Welding current has to get from a brass cable stub at the rear of a torch's feed head to a cable lug below it. Datum: the frame's rear seat (x = 0, forward positive) and the stub's axis (y = z = 0). Sizes in mm.

- Stub: pilot of 8.95 on the axis, brazed in; it pulls back with up to 100 N.
- Frame: a channel from y -6.7 to 11.7, with M3 inserts at y 6, z 11.5 and -16. Below z -23 the frame's face steps forward to x 4.3; the frame ends at z -34.5.
- Lug: 22 wide, M8 bolt at x 26.5, y 2.5, pressed upwards against a face at z -61.
- A moving arm comes down to z 6 over the channel where y is below -4.5.
- 250 A at 70% duty, in air.
- Volume: 400 a year.

The current is worth 209 A steady, and the way down has two corners. A strip of copper, laser-cut and bent, does it in one piece and needs no tool of its own.

It is 4 mm thick and 18 mm wide, which fills the channel with 0.2 mm a side. The narrowest place between stub and lug is the lower screw hole: (18 - 3.4) x 4 = 58 mm², or 3.6 A/mm².

From z -27.5 the strip slants forward at 28 degrees, then turns level at the lug. That way is about 11 mm shorter than straight down and across with the same radii. The inside radii are 4 mm, equal to the thickness, so the copper bends without cracking.

The top corner is cut away above z 5.5 and out to y -3, clear of the arm. The screws sit to one side of the stub, so the pull pries: 100 x 11.5 / 5.5 = 209 N on both, little for M3.

The model, in CadQuery:

```python
"""Terminal strap. The frame's rear seat is at x = -28 here, so x is 28 less than in the brief; y and z are the same."""

import math
import cadquery as cq

CLEAR = {2: 2.4, 3: 3.4, 4: 4.5, 5: 5.5, 6: 6.6, 8: 9}
FRAME_TOP = 15.5
POST_TOP = 5.5
STUB_X = -32
STUB_PILOT_D = 9
STRAP_T, STRAP_R, STRAP_KNEE, STRAP_SLANT, STRAP_FOOT_Z, STRAP_END = 4, 4, -27.5, 28, -59, 7
STRAP_Y, STRAP_NOTCH, STRAP_SCREWS = (-6.5, 11.5), (-3, POST_TOP), [(6, 11.5), (6, -16)]
TERMINAL_X, TERMINAL_Y = -1.5, sum(STRAP_Y) / 2
STRAP_HEEL_X = STUB_X + STRAP_T / 2 + (STRAP_KNEE - STRAP_FOOT_Z) * math.tan(math.radians(STRAP_SLANT))
TERMINAL_Z = STRAP_FOOT_Z - STRAP_T / 2
OUT = 60  # a cut this long leaves any piece

# Corners of the strap's two sides, mitred about its centreline
KNEE_MITRE = STRAP_T / 2 * math.tan(math.radians(STRAP_SLANT / 2))
HEEL_MITRE = STRAP_T / 2 * math.tan(math.radians((90 - STRAP_SLANT) / 2))
INNER_KNEE = (STUB_X + STRAP_T, STRAP_KNEE + KNEE_MITRE)
INNER_HEEL = (STRAP_HEEL_X + HEEL_MITRE, TERMINAL_Z + STRAP_T)
OUTER_KNEE = (STUB_X, STRAP_KNEE - KNEE_MITRE)
OUTER_HEEL = (STRAP_HEEL_X - HEEL_MITRE, TERMINAL_Z)


def bend(corner):
    """Selects the edge across the strap at a corner of its side profile."""
    return cq.selectors.NearestToPointSelector((corner[0], sum(STRAP_Y) / 2, corner[1]))


strap = (
    cq.Workplane("XZ", origin=(0, STRAP_Y[1], 0))
    .polyline([
        (STUB_X, FRAME_TOP),
        OUTER_KNEE,
        OUTER_HEEL,
        (STRAP_END, TERMINAL_Z),
        (STRAP_END, TERMINAL_Z + STRAP_T),
        INNER_HEEL,
        INNER_KNEE,
        (STUB_X + STRAP_T, FRAME_TOP),
    ])
    .close()
    .extrude(STRAP_Y[1] - STRAP_Y[0])
    .edges(bend(INNER_KNEE) + bend(INNER_HEEL)).fillet(STRAP_R)
    .edges(bend(OUTER_KNEE) + bend(OUTER_HEEL)).fillet(STRAP_R + STRAP_T)
)

notch = (
    cq.Workplane("XY", origin=(STUB_X, STRAP_NOTCH[0] - OUT, STRAP_NOTCH[1]))
    .box(STRAP_T, OUT, OUT, centered=False)
    .edges("|X").fillet(1)
)

result = (
    strap.cut(notch)
    # stub and screws
    .copyWorkplane(cq.Workplane("YZ", origin=(STUB_X, 0, 0)))
    .circle(STUB_PILOT_D / 2).cutBlind(STRAP_T)
    .copyWorkplane(cq.Workplane("YZ", origin=(STUB_X, 0, 0)))
    .pushPoints(STRAP_SCREWS).circle(CLEAR[3] / 2).cutBlind(STRAP_T)
    # terminal
    .copyWorkplane(cq.Workplane("XY", origin=(TERMINAL_X, TERMINAL_Y, TERMINAL_Z)))
    .circle(8.4 / 2).cutBlind(STRAP_T)
)
```
